On the unsteered axles of a desert rover, this part holds the wheel's bearings between an upper and a lower link.

Datum: the vertical line through both hinges, on the wheel's axis; y runs outboard.

- Hinges at z = ±20 mm, on 3 mm pins along x that are fixed in the links. The links' inner faces are 32 mm apart.
- Two bearings, 6 x 13 x 5: one from y = 7 to 12, the other from 16 to 21. A spacer 11.2 mm across turns between their inner rings.
- A drive cup 12 mm across turns inboard of the first bearing, and its shaft tilts by 13°.
- On the wheel's axis, wheel parts turn from y = 21.1 outward. The rim, 90.8 mm across inside, turns round the carrier from y = 1 outward.
- The tyre's middle is at y = 35; a landing pushes it up with 150 N, against a damper on the upper link.
- Bearings must stay tight in hot sun, up to 60 °C in the part.
- Four needed.

The landing load has a lever of 35 mm, so it pulls on the hinges with 150 x 35 / 40 = 131 N, outward at one and inward at the other. The upper hinge also bears the 150 N itself, as the damper stands on its link: √(131² + 150²) = 199 N in all. Two sloping webs, 11 mm wide, carry this from the hinges to the bearing barrel. They start beside the barrel and lean away from the axis, which leaves the drive cup and the tilting shaft free.

The barrel is 19 mm across, with 3 mm of wall round each bearing. Between the seats a shoulder with an 11.5 mm bore stops both outer rings and clears the spacer.

The hinge tubes are 31.6 mm long, 0.2 mm clear of each link, and reamed to 3.1 mm so that they turn on the fixed pins.

Four pieces are best printed, in PA12. Nylon grows more than steel when hot, so the seats are milled to 12.92 mm, 0.08 mm tight, to keep their grip.

The part in FreeCAD (millimetres):

```python
"""Hub carrier."""

import FreeCAD as App
import Part
from FreeCAD import Vector

BEAM_W = 7.6
LEAD_IN = 0.4
HUB_BEARING = (6, 13, 5, 8.2)
HUB_SEAT = HUB_BEARING[1] - 0.08
PIVOT_Z = 20
LUG_X = 15.8
RUNNING = 3.1
HUB_D, HUB_SPAN, HUB_BEARINGS, HUB_SHOULDER = 19, (6.8, 21), (7, 16), 11.5  # spans and bearings are places along y, from the hinges' line outward
KNUCKLE_GAP = 6.5
EX, EY = Vector(1, 0, 0), Vector(0, 1, 0)


def both(size):
    return -size, size


def rod(d, start, end):
    return Part.makeCylinder(d / 2, (end - start).Length, start, end - start)


def lead_in(d, end, inward, lead=LEAD_IN):
    """A cone that narrows from the mouth of a bore to its diameter."""
    return Part.makeCone(d / 2 + lead, d / 2, lead, end, inward)


OUTER_PIVOTS = [Vector(0, 0, z) for z in both(PIVOT_Z)]


def hub_bores():
    """Seats of two 686 bearings on either side of a shoulder."""
    inner, outer = HUB_BEARINGS
    low, high = EY * HUB_SPAN[0], EY * HUB_SPAN[1]
    return [
        rod(HUB_SEAT, low, EY * (inner + HUB_BEARING[2])),
        lead_in(HUB_SEAT, low, EY, lead=0.3),
        rod(HUB_SEAT, EY * outer, high),
        lead_in(HUB_SEAT, high, -EY, lead=0.3),
        rod(HUB_SHOULDER, low, high),
    ]


def hinge_bores():
    tools = []
    for pivot in OUTER_PIVOTS:
        tools.append(rod(RUNNING, pivot - EX * LUG_X, pivot + EX * LUG_X))
        for way in both(1):
            tools.append(lead_in(RUNNING, pivot + EX * (way * LUG_X), EX * -way))
    return tools


def make_hub_carrier():
    carrier = rod(HUB_D, EY * HUB_SPAN[0], EY * HUB_SPAN[1])
    parts = [rod(BEAM_W, pivot - EX * LUG_X, pivot + EX * LUG_X) for pivot in OUTER_PIVOTS]
    half = KNUCKLE_GAP - 1
    for way in both(1):
        points = [(-2.5, way * PIVOT_Z), (2.5, way * (PIVOT_Z + 1)), (HUB_SPAN[1] - 3, way * KNUCKLE_GAP), (HUB_SPAN[0], way * KNUCKLE_GAP)]
        outline = Part.makePolygon([Vector(-half, y, z) for y, z in [*points, points[0]]])
        parts.append(Part.Face(outline).extrude(EX * (2 * half)))
    carrier = carrier.multiFuse(parts).removeSplitter()
    for tool in hub_bores() + hinge_bores():
        carrier = carrier.cut(tool)
    return carrier.removeSplitter()


result = make_hub_carrier()
Part.show(result)
```
